At each end of its stroke, the piston of a 40 mm air cylinder runs into a soft stop set in the end cover. One design serves both ends.

- Energy: 0.639 J from the moving load, while the air still pushes with 628 N at 0.5 MPa, and with 1256 N at the highest supply, 1.0 MPa.
- Seat: 32 mm across and 2.5 mm deep. Its bottom 1.1 mm is widened to 33.4 mm, and its mouth tapers from 33.6 mm.
- The piston may travel 1 mm from first touch until it meets the cover's metal face.
- At the rear end, a nut 18.5 mm across its corners must pass through the middle.
- Air must reach the whole piston face when the piston starts from rest against the stop.
- It must stay in its seat without glue, at -10 to 60 °C.
- 2000 a year.

Stopping 0.639 J in 1 mm takes 639 N on average, and the air adds 628 N, or 1256 N at 1.0 MPa. A ring 31.8 mm outside and 22 mm inside offers about 375 mm² after its notches, so the mean pressure is 3.4 MPa, or 5.1 MPa at the highest supply. That suits a firm TPU; the grade must be settled by test with air at 1.0 MPa, also in the cold and at 60 °C, where it is softest and the piston comes nearest to the metal.

The ring is 3.5 mm thick, which puts its face 1 mm proud of the cover. The 22 mm hole lets the nut through. A 33.2 mm rim, 0.9 mm thick, snaps into the widened bottom of the seat and holds the ring without glue.

Four notches, 2 mm wide and 0.6 mm deep, cross the face, so air gets past the ring even with the piston resting on it. Rim and notches come straight from the mould, which makes injection moulding the natural process.

The part in CadQuery (millimetres):

```python
"""Cushion 40. Z = 0 is the face that lies on the seat's bottom, and Z points to the piston."""

import cadquery as cq

CUSHION_T, CUSHION_PLAY = 3.5, 0.2
CUSHION_RIM = 0.6
CUSHION_RIM_T = 0.9
CUSHION_NOTCH_W, CUSHION_NOTCH_DEPTH = 2, 0.6  # let air onto the whole piston
recess, cushion_d = 22, 32

body, rim = cushion_d - CUSHION_PLAY, cushion_d + 2 * CUSHION_RIM

cushion = (
    cq.Workplane("XY")
    .circle(body / 2)
    .circle(recess / 2)
    .extrude(CUSHION_T)
    .union(cq.Workplane("XY").circle(rim / 2).circle(recess / 2).extrude(CUSHION_RIM_T))
)

notch = (
    cq.Workplane("XY", origin=(0, 0, CUSHION_T))
    .rect(2 * cushion_d, CUSHION_NOTCH_W)
    .extrude(-CUSHION_NOTCH_DEPTH)
)
for angle in (45, -45):
    cushion = cushion.cut(notch.rotate((0, 0, 0), (0, 0, 1), angle))

result = cushion
```
